The rear of a vacuum pump's aluminium oil tank needs a cover that also carries the oil filter: vacuum draws oil from the tank through the filter and on to the pump. With the datum at the middle of the sealing face (from outside x right, y up, z out), the tank's end is 96 mm wide and 240 high with 9 mm bevelled corners, has a 62 × 208 mm window, and takes M6 screws at x = ±40.5, y = ±36 and ±108 over a flat gasket. A spin-on filter, 76 mm across with a sealing ring of 62 to 71 mm, sits at (0, −81) on a 3/4-16 UNF nipple that screws in 22 mm deep, and an M8×1 banjo takes the clean oil away sideways at (−51, −81, 9). The tank reaches 0.6 bar with hot oil in it; 1,500 covers are needed a year.

The cover joins a lid, a filter seat and the oil ways in one casting, which saves a separate filter head and its joints. It is aluminium A356, like the tank, so both grow alike across the gasket. It is gravity die cast with 2° of draft, then faced and drilled.

Dirty oil leaves through two 8 mm holes, 22 mm from the filter's axis. They lie below that axis, so they stay under the oil, and inside the filter's sealing ring. Clean oil comes back through the nipple into a 4 mm gallery at z = 9.

The filter's face stands 34 mm out. The nipple then ends at 34 − 22 = 12 mm, just clear of the gallery's top at 11. The threaded hole stops 6 mm short of the tank side, which keeps clean oil from dirty. A lug carries the banjo's seat 3 mm beyond the plate's edge.

The plate is 8.5 mm thick. Across the 81 mm between screws, 0.6 bar bends it with only 0.75 × 0.06 × 81² / 8.5² = 4 MPa.

The model, in CadQuery:

```python
"""Filter cover."""

import cadquery as cq

M8_FINE = (8, 1)
FILTER_THREAD = (19.05, 1.588)
DIE_DRAFT = 2
DIE_STOCK = 1.5
BLEND = 3
TANK_W = 96
TANK_H = 240
TANK_CORNER = 9
REAR_T, FILTER_Y, FILTER_BOSS, FILTER_FACE, GALLERY_Z, LUG_FACE = 7.5, -81, 76, 34, 9, -51


def tapped(plane, mouth, thread, depth):
    """A threaded hole and its tap drill, going in from the mouth."""
    d, pitch = thread
    return (
        cq.Workplane(plane, origin=mouth)
        .circle(d / 2)
        .extrude(-depth)
        .moveTo(0, 0)
        .circle((d - pitch) / 2)
        .extrude(-depth - 2 * pitch)
    )


def tank_end():
    return (
        cq.Sketch()
        .rect(TANK_W, TANK_H - 1)
        .vertices()
        .chamfer(TANK_CORNER)
        .reset()
        .vertices()
        .fillet(2)
        .reset()
    )


def filter_cover_casting():
    plate = (
        cq.Workplane("XY", origin=(0, 0, -DIE_STOCK))
        .placeSketch(tank_end())
        .extrude(DIE_STOCK + REAR_T + 1, taper=DIE_DRAFT)
    )
    # seat of the spin-on filter
    boss = (
        cq.Workplane("XY", origin=(0, FILTER_Y, REAR_T + 1))
        .circle(FILTER_BOSS / 2)
        .extrude(FILTER_FACE + DIE_STOCK - REAR_T - 1, taper=DIE_DRAFT)
    )
    # lug round the oil gallery
    lug = (
        cq.Workplane("XY", origin=(LUG_FACE - DIE_STOCK + 30 / 2, FILTER_Y, -DIE_STOCK))
        .placeSketch(cq.Sketch().rect(30, 22).vertices().fillet(BLEND).reset())
        .extrude(DIE_STOCK + 2 * GALLERY_Z, taper=DIE_DRAFT)
    )
    # the foot of the boss is the largest circle
    return (
        plate.union(boss)
        .edges(cq.selectors.RadiusNthSelector(-1))
        .fillet(BLEND)
        .union(lug)
    )


# faces milled to size
envelope = cq.Workplane("XY", origin=(LUG_FACE, 0, 0)).box(
    200, 300, FILTER_FACE, centered=(False, True, False)
)
cover = filter_cover_casting().intersect(envelope)

# rear bolts, with their seats
cover = (
    cover.copyWorkplane(cq.Workplane("XY", origin=(0, 0, REAR_T + 1)))
    .rarray(81, 72, 2, 4)
    .cboreHole(6.6, 12, 1)
)

# filter nipple and feed
cover = cover.cut(tapped("XY", (0, FILTER_Y, FILTER_FACE), FILTER_THREAD, 24.5))
feed = (
    cq.Workplane("XY", origin=(0, FILTER_Y, 0))
    .polarArray(22, 225, 90, 2)
    .circle(8 / 2)
    .extrude(FILTER_FACE)
)
cover = cover.cut(feed)

# oil gallery
gallery_mouth = (LUG_FACE, FILTER_Y, GALLERY_Z)
gallery = cq.Workplane("ZY", origin=gallery_mouth).circle(4 / 2).extrude(-45)
cover = cover.cut(tapped("ZY", gallery_mouth, M8_FINE, 8.5)).cut(gallery)

result = cover
```
